Close the lower end of a steel tube, 35.6 mm in bore, that holds grease and a spring-loaded rod. Heights count up from the closure's outer face. The tube's end will be rolled in beneath the part, to 9.5 mm outside radius and through 45 degrees, which leaves an opening 30.7 mm across. Above it, three dimples of 3 mm radius, centred 14 mm up, stand 1.3 mm into the bore.

A 6 mm rod slides through the centre; its handle's 10.5 mm hub stops on the outer face. A catch plate, 1.5 mm thick, locks the rod. Its 5 mm wide heel must rock on an edge 9 mm up and 16.4 mm from the axis, which takes 67 N upward. On the opposite side, its 7 mm wide leg passes out downward and must stop when its inner face is 8.7 mm from the axis. An 8 mm coil spring stands around the rod under the plate. The tube must breathe here. 50,000 a year.

All the neighbours can be served by one drawn cup, so I need no pin for the catch and no screws. The cup is 1.2 mm DC01 sheet, 35.54 mm across, a slip fit in the tube. Its 8.3 mm corner matches the inside of the rolled end, and its rim, 11.55 mm up, meets the dimples, so it is trapped both ways.

A window in the wall, 5.6 mm wide and 2.1 mm high, takes the catch's heel; its upper edge is the fulcrum, and 2.5 mm of wall remains above it. In the floor, a slot from 8.7 to 13.8 mm off the axis passes the leg. Its inner edge is the stop, and the rest of it lets air through. The centre hole is 6.4 mm and guides the rod.

The cup is drawn first and pierced afterwards, so that the holes keep their shape, then zinc plated.

The model, in CadQuery:

```python
"""End cap. Its outer face, from which the brief counts heights, lies at z = END_Z = -165."""

from math import radians, sqrt, tan
import cadquery as cq

SHEET = 1.5
BARREL_D = 38
WALL = 1.2
END_Z = -165
END_R = 9.5
DIMPLE_Z, DIMPLE_R, DIMPLE_IN = -151, 3, 1.3
ROD_D = 6
ROD_HOLE = ROD_D + 0.4
CATCH_Z = END_Z + 10
CATCH_TILT = 6
HEEL_W = 5
CATCH_FLAT = 6.2
CATCH_R = 2.5
TAB_W = 7
SLOT, SLOT_PLAY = (CATCH_FLAT + CATCH_R, 13.8), 0.6  # for the catch's leg, which stops on its inner edge
FLOOR_Z = END_Z + WALL
DIMPLE_AT = BARREL_D / 2 - WALL + DIMPLE_R - DIMPLE_IN
CAP_D = BARREL_D - 2 * WALL - 0.06
CAP_TOP = DIMPLE_Z - sqrt(DIMPLE_R**2 - (DIMPLE_AT - CAP_D / 2) ** 2)
HEEL_X = sqrt((CAP_D / 2 - WALL) ** 2 - (HEEL_W / 2) ** 2)
HEEL_Z = CATCH_Z + SHEET / 2 - HEEL_X * tan(radians(CATCH_TILT))

r, corner = CAP_D / 2, END_R - WALL

cap = (
    cq.Workplane("XZ")
    .moveTo(0, END_Z)
    .lineTo(r - corner, END_Z)
    .tangentArcPoint((r, END_Z + corner), relative=False)
    .lineTo(r, CAP_TOP)
    .lineTo(r - WALL, CAP_TOP)
    .lineTo(r - WALL, END_Z + corner)
    .tangentArcPoint((r - corner, FLOOR_Z), relative=False)
    .lineTo(0, FLOOR_Z)
    .close()
    .revolve(360, (0, 0, 0), (0, 1, 0))
)

# the rod's hole, and the slot for the catch's leg, which also vents
slot = (
    cq.Workplane("XY", origin=(0, 0, END_Z))
    .circle(ROD_HOLE / 2)
    .moveTo((SLOT[0] + SLOT[1]) / 2, 0)
    .rect(SLOT[1] - SLOT[0], TAB_W + SLOT_PLAY)
    .extrude(corner)
)

# the window for the catch's heel
window = (
    cq.Workplane("YZ")
    .moveTo(0, HEEL_Z - (SHEET + SLOT_PLAY) / 2)
    .rect(HEEL_W + SLOT_PLAY, SHEET + SLOT_PLAY)
    .extrude(-CAP_D)
)

result = cap.cut(slot).cut(window)
```
